- The finger hangs from a robot's turret and ends its rotation by pushing a sliding steel dog against a buffer.
- Datum: the turret's foot, a level face; the finger's axis is upright, 146 mm from the turning axis.
- Above the foot: a cast-iron boss 40 across, solid for 60 mm, which may be bored from below. A tool can reach the boss from the side, 24 above the foot.
- Below the foot: the dog's top is 36 down, and it reaches far lower. Fixed lugs that the finger must pass over begin 50 down.
- Load: 8.4 kN sideways from the dog, either way, at the drive's peak torque.
- A crash at full speed may bend the finger, but not break it off; it must then be replaceable.
- 600 a year, in a wet and dusty place.

The finger is a cantilever. It ends 48 below the foot, 2 clear of the lugs, and so overlaps the dog by 12. As the finger bends, it bears on the dog's top edge, 36 down, so the load bends it with 8.4 x 36 = 300 N·m.

A plain round pin resists equally both ways and needs only a bored socket. At 21.96 mm across, the stress is 300 000 / 1040 = 290 MPa. A 16 mm pin would see about 750, with hardly any margin to yield. The steel is 42CrMo4, bought hardened and tempered to 30 HRC. It yields well above 290 MPa and is tough enough to bend in a crash. Bought in this state, it is turned with no heat treatment afterwards.

The shank is 44 long, two diameters, and slides into a 22 mm socket. A groove 7 wide and 20 across takes an M6 set screw from the side; this only keeps the finger from dropping out. Any burr from the screw stays below the shank's surface, so a finger can be drawn out. Both ends have 1 mm chamfers.

The part in CadQuery (millimetres):

```python
"""Stop finger, drawn upside down: z = 0 is the turret's foot and +z points down, so the shank lies at negative z."""

import cadquery as cq

FINGER_D = 22
FINGER_LENGTH = 48
FINGER_SHANK = 44
FINGER_GROOVE = (20, 7, 24)
DOWEL_FIT = 0.02

FINGER_SIZE = FINGER_D - 2 * DOWEL_FIT

neck, width, height = FINGER_GROOVE

finger = (
    cq.Workplane("XY", origin=(0, 0, -FINGER_SHANK))
    .circle(FINGER_SIZE / 2)
    .extrude(FINGER_SHANK + FINGER_LENGTH)
    .faces("<Z or >Z")
    .edges()
    .chamfer(1)
)

groove = (
    cq.Workplane("XY", origin=(0, 0, -height - width / 2))
    .circle(FINGER_D / 2)
    .circle(neck / 2)
    .extrude(width)
)

result = finger.cut(groove)
```
